4800 of these are needed a year, 24 in each robot. A steel pin sticks 5.5 mm out of each side of a 19 mm rod end; its ends are 4 mm across and knurled. On each end swings one eye of a spring's steel stirrup, 2 mm thick with an 8.3 mm hole, whose inner face runs 0.5 mm from the rod end. The piece wanted is the bearing between pin and eye, which must also keep the eye from sliding off. Half of the spring's 260 N rests on each. The eye rocks up to 40° either way with every move, without grease, and the cell is sprayed down.

The volume pays for a mould, and acetal runs dry against steel, so this is a one-shot part with a straight pull and no side action.

The barrel is 8 mm across and 3 mm long. That gives the 2 mm eye 0.5 mm of room on each side, and 130 N over 8 × 2 mm is 8 MPa. Beyond it a 10 mm head keeps the eye on, with 0.85 mm of overlap all round.

The bore is 3.92 mm, so it grips the 4 mm knurl when pressed on and needs no clip. It is blind and 5.8 mm deep: the bush seats against the rod end before the pin touches bottom, and the pin's end is covered. The outer corner has a 1 mm radius.

CAD program (FreeCAD, mm):

```python
"""Stirrup bush. z = 0 against the socket."""

import FreeCAD as App
import Part
from FreeCAD import Vector

SOCKET_D = 19
PIN_END = 4
PIN_L = 30
BUSH_HEAD, BUSH_BARREL, BUSH_STEP, BUSH_L = 10, 8, 3, 7.5

bore, depth = PIN_END / 2 - 0.04, (PIN_L - SOCKET_D) / 2 + 0.3

head = Part.makeCylinder(BUSH_HEAD / 2, BUSH_L - BUSH_STEP, Vector(0, 0, BUSH_STEP))
rim = [e for e in head.Edges if e.CenterOfMass.z > BUSH_L - 0.01]
head = head.makeFillet(1, rim)

barrel = Part.makeCylinder(BUSH_BARREL / 2, BUSH_STEP)
bush = head.fuse(barrel).removeSplitter()
bush = bush.cut(Part.makeCylinder(bore, depth))

result = bush
Part.show(result)
```
